Design the lid that closes a disinfectant tank and carries everything above and inside it. Datum: centre of its underside, x forwards, y left.

- Tank mouth 252 x 196 mm, corners 20; foam gasket 10 wide, 5 thick, squeezed to 3.5.
- Ten M5 screws at (±143, ±40), (0, ±115), (±100, ±115), into nuts whose heads hold the lid 1 mm off the tank.
- Four M5 stays at (±158, ±128).
- Cemented spigots: mast 80 mm at (0, 0), filler 52 mm at (−97, 0).
- Fan, 57 mm bore, at (80, 56); M4 on a 50 mm square.
- M4 for hanging parts at (±62.8, −49), (±62.8, 9), (100, −36), (100, 10).
- M12 x 1.5 fittings at (82, −20), (−56, −86), (−31, −86), (−6, −86).

A shove puts 93 N m on the mast's spigot, sideways. Room: 345 x 290 mm. Dilute peroxide and hypochlorous acid wet it. 300 a year.

So many holes in one plane suit a flat sheet, routed in one clamping with the underside up. PVC resists the liquids, takes solvent cement for the two spigots and holds the M12 threads directly.

The plate is 310 x 254 mm, with a rounded ear of 11 mm radius at each stay. The ears let the stays take the mast's load down past the tank.

Thickness is 10 mm. The 93 N m loads each side's pair of stays with 93,000/256 = 364 N. At the spigot's edge, 88 mm away, that bends the lid with 32 N m, or about 7 MPa averaged over the width that the fan's hole leaves.

A groove 12 mm wide and 2.5 mm deep follows the mouth. With the 1 mm under the lid it leaves the gasket exactly 3.5 mm, however hard the screws are tightened. The fan blows through a 54 mm hole.

The part in CadQuery (millimetres):

```python
"""Tank lid."""

import math

import cadquery as cq

CLEAR = {3: 3.4, 4: 4.5, 5: 5.5, 6: 6.6}
SOCKET_SPIGOT = 80
MOUTH, MOUTH_CORNER = (252, 196), 20
RIVET_NUT_HEAD = 1
GASKET_W = 10
GASKET_SQUEEZED = 3.5
GASKET_ROOM = 1
GROOVE_DEEP = GASKET_SQUEEZED - RIVET_NUT_HEAD
LID = (310, 254)
LID_T = 10
LID_EAR = 11
LID_EAR_FILLET = 8
LID_SCREWS = [(x, y) for x in (-143, 143) for y in (-40, 40)] + [(x, y) for x in (-100, 0, 100) for y in (-115, 115)]
STAYS = [(x, y) for x in (-158, 158) for y in (-128, 128)]
FILLER_AT = (-97, 0)
FILLER_SPIGOT = 52
BASIN_Y = -20
ATOMIZER_SLOTS = (125.6, 58)
BASIN_RODS = [(x * ATOMIZER_SLOTS[0] / 2, BASIN_Y + y * ATOMIZER_SLOTS[1] / 2) for x in (-1, 1) for y in (-1, 1)]
LEVEL_AT = (-6, -86)
LEG_SCREWS = [(100, -36), (100, 10)]
FAN_AT = (80, 56)
FAN_P = 50
FAN_BORE = 57
GLANDS = {"atomizer": (82, -20), "valve": (-56, -86), "pump": (-31, -86)}


def grid(pitch, at=(0, 0)):
    """Two or four holes about a middle."""
    return sorted({(at[0] + i * pitch[0] / 2, at[1] + k * pitch[1] / 2) for i in (-1, 1) for k in (-1, 1)})


def round_mouth(grow):
    """Length, width and corner of a line so far outside the tank's mouth."""
    return MOUTH[0] + 2 * grow, MOUTH[1] + 2 * grow, MOUTH_CORNER + grow


def rounded_block(length, width, corner, height):
    """A block on z = 0 with rounded upright edges."""
    return (
        cq.Workplane("XY")
        .box(length, width, height, centered=(True, True, False))
        .edges("|Z")
        .fillet(corner)
    )


def gasket_band(room, height):
    outer = rounded_block(*round_mouth(GASKET_W + room), height)
    return outer.cut(rounded_block(*round_mouth(-room), height))


FAN_SCREWS = grid((FAN_P, FAN_P), FAN_AT)
LID_BORES = [(SOCKET_SPIGOT, [(0, 0)]), (FILLER_SPIGOT, [FILLER_AT]), (FAN_BORE - 3, [FAN_AT])]
LID_DRILLED = [(CLEAR[5], LID_SCREWS + STAYS), (CLEAR[4], BASIN_RODS + LEG_SCREWS + FAN_SCREWS)]
LID_TAPPED = [*GLANDS.values(), LEVEL_AT]  # M12 x 1.5


def lid_blank():
    """The lid without holes: a quarter with its ear, mirrored twice."""
    x, y = LID[0] / 2, LID[1] / 2
    ear_x, ear_y = STAYS[-1]
    reach = LID_EAR + LID_EAR_FILLET

    # middles of the fillets between the ear and the long and short sides
    long_y = y + LID_EAR_FILLET
    long_x = ear_x - math.sqrt(reach**2 - (long_y - ear_y) ** 2)
    short_x = x + LID_EAR_FILLET
    short_y = ear_y - math.sqrt(reach**2 - (short_x - ear_x) ** 2)

    def on_ear(px, py):
        return ear_x + (px - ear_x) * LID_EAR / reach, ear_y + (py - ear_y) * LID_EAR / reach

    return (
        cq.Workplane("XY")
        .lineTo(0, y)
        .lineTo(long_x, y)
        .tangentArcPoint(on_ear(long_x, long_y), relative=False)
        .tangentArcPoint(on_ear(short_x, short_y), relative=False)
        .tangentArcPoint((x, short_y), relative=False)
        .lineTo(x, 0)
        .close()
        .extrude(LID_T)
        .mirror("YZ", union=True)
        .mirror("XZ", union=True)
    )


lid = lid_blank().faces(">Z").workplane(origin=(0, 0, 0))
for d, places in [*LID_BORES, *LID_DRILLED, (12, LID_TAPPED)]:
    lid = lid.pushPoints(places).hole(d)

result = lid.cut(gasket_band(GASKET_ROOM, GROOVE_DEEP))
```
